This axle carries one driven wheel of a slope mower. Measure along it from the outer face of the wheel-side bearing, positive toward the wheel.

- Bearing 6006 (bore 30, corner radius 1): −13 to 0.
- Bearing 6205 (bore 25): −75 to −60.
- Spacer between their inner rings: bore 25.5 up to −54, then 30.5.
- Thrust ring: −78 to −75.
- Chain sprocket, bore 24.97, for an 8 × 7 × 20 key: −100 to −78.
- Wheel hub, bore 30 with 1.2 mm chamfers at its mouths, for an 8 × 7 × 25 key: +4 to +38.

Torque is 195 Nm, 275 at peak, in both directions. On a 41° slope the wheel also bends the axle with 270 Nm at the 6006, reversing every turn. Neither sprocket nor hub may work loose. The sprocket end runs in a closed case, the wheel end in mud. We build 600 a year.

Rotating bending settles this part. At the 30 mm seat, 270 Nm gives 32 × 270 / (π × 0.03³) = 102 MPa. The shoulder roughly doubles that to 200 MPa, and I count on 330 MPa endurance from 42CrMo4.

The shoulder is a 38 mm collar, 4 mm wide. The bearing seats on one side and the wheel hub on the other. Both its corners have 1 mm fillets, the largest that the 6006 clears.

From the collar the axle steps down to 25 mm inside the spacer, so its thin end passes freely through the 6006 before it enters the smaller bearing. Sprocket and hub are pressed on with 0.04 mm of interference and keyed as well, because the torque reverses. The key seats run out at the ends. An M8 thread at the sprocket and an M10 at the wheel take retaining screws.

It is turned from bar, and the two key seats are milled. The overall length is 137 mm, so both ends stop 0.5 mm inside their hubs and the screws clamp the hubs.

The part in build123d (millimetres):

```python
"""Axle. Sprocket and wheel hub are pressed on; their fits alone carry 350 and 590 Nm. Across 41 degrees 270 Nm bend it with 102 MPa, 200 in the collar's fillets, and it endures 330. z runs toward the wheel from the steering axis, which lies 2 mm from the 6006's outer face, on the sprocket's side: that face is at z = 2"""

from math import radians, tan
from build123d import *

SEAT = 0.01  # a shaft's seat over its bearing
TIGHT = 0.04  # a shaft over a hub that is pressed on, and keyed as well
EDGE = 0.5  # lead-in chamfers
FILLET = 1  # at a loaded shoulder: the corner radius of a 6006
PITCH = {3: 0.5, 4: 0.7, 5: 0.8, 6: 1, 7: 0.75, 8: 1.25, 9.525: 1.5875, 10: 1.5, 11.11: 1.27, 12: 1.75, 18: 1.5, 36: 2}
KEYS = {15: (5, 5, 3), 17: (5, 5, 3), 20: (6, 6, 3.5), 25: (8, 7, 4), 25.4: (6.35, 6.35, 3.5), 30: (8, 7, 4)}  # DIN 6885, and 1/4 inch: width, height, depth in the shaft
END_KEYS = {15: 25, 20: 14, 25: 20, 30: 25}  # their length
SMALL_TEETH = 10
LARGE_TEETH = 36
TYRE_D = 406
AXLE_Z = TYRE_D / 2
PINION_TEETH = 16
CROWN_TEETH = 32
WHEEL_X = round(AXLE_Z * PINION_TEETH / CROWN_TEETH * SMALL_TEETH / LARGE_TEETH)  # so far out, the wheel rolls round its steering axis, and its drive puts no torque on the steering
HOUSING_LONG = 70
AXLE_STEP = 18
CASE_X = -68
LEG_CHAIN_X = -92
SPROCKET_FRONT = 6
HUB_BORE = 30
HUB_BACK = 22
HUB_FRONT = 12
CUTS = Mode.SUBTRACT
MIDDLE = ((0, 0),)


def flat(v):
    return v.X, v.Y


def outline(*points):
    """A polygon; a third number rounds that corner."""
    with BuildSketch() as sketch:
        with BuildLine():
            Polyline(*[p[:2] for p in points], close=True)
        make_face()
        for p in points:
            if len(p) > 2:
                fillet(sketch.vertices().sort_by_distance((*p[:2], 0))[0], p[2])
    return sketch.sketch


def slots(long, wide, at=MIDDLE, angle=0):
    with BuildSketch() as sketch:
        with Locations(*at):
            SlotOverall(long, wide, rotation=angle)
    return sketch.sketch


def slab(sketch, z0, z1, on=Plane.XY, mode=Mode.ADD):
    extrude(on.offset(z0) * sketch, amount=abs(z1 - z0), dir=on.z_dir * (1 if z1 > z0 else -1), mode=mode)


def spun(sketch, on=Plane.XY, at=(0, 0), mode=Mode.ADD):
    """Revolves a half section (r, z) about the plane's normal."""
    origin = on.from_local_coords(at)
    revolve(Plane(origin, x_dir=on.x_dir, z_dir=-on.y_dir) * sketch, Axis(origin, on.z_dir), mode=mode)


def tapped(d, mouth, end, at=MIDDLE, on=Plane.XY):
    """Blind tapped holes, drilled three pitches deeper than the thread."""
    way, core = (1 if end > mouth else -1), round(d - PITCH[d] + 0.01, 1) / 2
    floor = end + way * 3 * PITCH[d]
    for spot in at:
        spun(outline((0, mouth), (d / 2, mouth), (d / 2, end), (core, end), (core, floor), (0, floor + way * core * tan(radians(31)))), on, spot, CUTS)


def stepped(z0, outside, inside=(), edge=EDGE):
    """The half section of a turned piece from z0 up: (diameter, where it ends) outside and inside; corners that stand out are chamfered."""
    stairs = lambda steps: [p for (d, z), below in zip(steps, [z0, *[s[1] for s in steps]]) for p in ((d / 2, below), (d / 2, z))]
    ring = [Vector(p) for p in stairs(outside) + (stairs(inside)[::-1] if inside else [(0, outside[-1][1]), (0, z0)])]
    points = []
    for a, b, c in zip(ring[-1:] + ring, ring, ring[1:] + ring):
        proud = edge and b.X > 0 and (b - a).cross(c - b).Z > 0 and min((b - a).length, (c - b).length) > 2.2 * edge
        points += [b + (a - b).normalized() * edge, b + (c - b).normalized() * edge] if proud else [b]
    return outline(*map(flat, points))


def key_seat(d, z, long):
    slab(slots(long, KEYS[d][0], [(0, z)], 90), d / 2 - KEYS[d][2], d, Plane.YZ, CUTS)


def end_seat(d, end):
    """A seat for a square-ended key, open at the shaft's end."""
    key_seat(d, end, 2 * END_KEYS[d] + KEYS[d][0])


end, shoulder, hub, tip = LEG_CHAIN_X - SPROCKET_FRONT + 0.5, CASE_X + HOUSING_LONG, WHEEL_X - HUB_BACK, WHEEL_X + HUB_FRONT - 0.5
with BuildPart() as part:
    spun(stepped(end, [(25 + SEAT, CASE_X + AXLE_STEP), (30 + SEAT, shoulder), (38, hub), (HUB_BORE + TIGHT, tip)]))
    fillet([e for e in part.edges().filter_by(GeomType.CIRCLE).filter_by_position(Axis.Z, shoulder - EDGE, hub + EDGE) if e.radius < 16], FILLET)
    tapped(8, end, end + 20)
    tapped(10, tip, tip - 25)
    end_seat(25, end)
    end_seat(HUB_BORE, tip)

result = part.part
```
